A row of AA cells in a toy's battery bay needs a terminal at each end, which carries up to 2.1 A from the cell's pole to a lead soldered on above the bay. Measured down from the underside of the bay's plastic ceiling, which is 1.5 mm thick, the cell's axis lies at 7.3 mm and the bay's open rim at 14.7 mm; the terminal goes in from below, into a channel 1.1 mm deep and at most 12 mm wide in the end wall, and its lead joins it above the ceiling, 4.8 mm to one side of the cell's axis. A plus pole 1.2 mm high must touch it but the flat end of a reversed cell, 14.3 mm across, must not, and at the minus end the same piece carries a soldered spring of 5.4 mm diameter; 200,000 are needed a year, for dry rooms.

The piece is a flat conductor that must also hold itself in place, so I stamp it from 0.4 mm DC01 steel and plate it with nickel for contact and solder.

In a channel 1.1 mm deep, a 0.4 mm plate leaves 0.7 mm in front of it. The 1.2 mm pole reaches that far; a flat end rests on the wall. The plate is 10.4 mm wide and 13 mm high. It extends 4.3 mm from the cell's axis on one side and 6.1 mm on the other, which backs the whole spring.

A tag 2.6 mm wide continues one edge up through the ceiling. It is folded over at a right angle on top, so it locks the plate and gives the lead a flat to solder to. At 2.1 A it carries 2.1 / (2.6 × 0.4) = 2 A/mm². The lower corners have a 1 mm radius.

CAD program (FreeCAD, mm):

```python
"""End contact. x = 0 is the plate's middle; the cell's axis lies at x = -0.9."""

import math
import FreeCAD as App
import Part
from FreeCAD import Vector

WALL = 1.5  # thickness of the bay's ceiling
CONTACT_T = 0.4
CONTACT_EDGE = 4.3
CONTACT_H = 13
TAG_W, TAG_L, TAG_SHIFT = 2.6, 5, 4.8
END_W = CONTACT_EDGE + TAG_SHIFT + TAG_W / 2
END_TAG = (END_W - TAG_W) / 2


def outline(points):
    """A face through (u, v) corners; a third number rounds that corner."""
    corners = [Vector(p[0], p[1], 0) for p in points]
    ends, arcs = [], []
    for i, (p, corner) in enumerate(zip(points, corners)):
        if len(p) == 2:
            ends.append((corner, corner))
            arcs.append(None)
            continue
        radius = p[2]
        back = (corners[i - 1] - corner).normalize()
        ahead = (corners[(i + 1) % len(corners)] - corner).normalize()
        half = back.getAngle(ahead) / 2
        start = corner + back * (radius / math.tan(half))
        stop = corner + ahead * (radius / math.tan(half))
        middle = corner + (back + ahead).normalize() * (radius / math.sin(half) - radius)
        ends.append((start, stop))
        arcs.append(Part.Arc(start, middle, stop).toShape())

    edges = []
    for i, arc in enumerate(arcs):
        edges.append(Part.LineSegment(ends[i - 1][1], ends[i][0]).toShape())
        if arc:
            edges.append(arc)
    return Part.Face(Part.Wire(edges))


def contact_outline(width, tag, length):
    """A contact's blank: y up from the bay's ceiling, through which its tag passes."""
    a, b = width / 2, TAG_W / 2
    return [(-a, -CONTACT_H, 1), (a, -CONTACT_H, 1), (tag + b, length), (tag - b, length), (tag - b, 0), (-a, 0, 0.3)]


width = END_W
tag = END_TAG

t, rise = CONTACT_T, WALL - CONTACT_T
end = 2 * t + TAG_L - rise - math.pi / 2 * 1.5 * t

plate = outline(contact_outline(width, tag, rise)).extrude(Vector(0, 0, t))
edge_face = max(plate.Faces, key=lambda f: f.CenterOfMass.y)
bend = edge_face.revolve(Vector(0, rise, 2 * t), Vector(1, 0, 0), 90)
upright = Part.makeBox(TAG_W, t, end - 2 * t, Vector(tag - TAG_W / 2, WALL, 2 * t))
plate = plate.multiFuse([bend, upright]).removeSplitter()

tip = [e for e in plate.Edges if e.CenterOfMass.z > end - 0.001 and e.Length < 2 * t]
result = plate.makeFillet(0.5, tip)
Part.show(result)
```
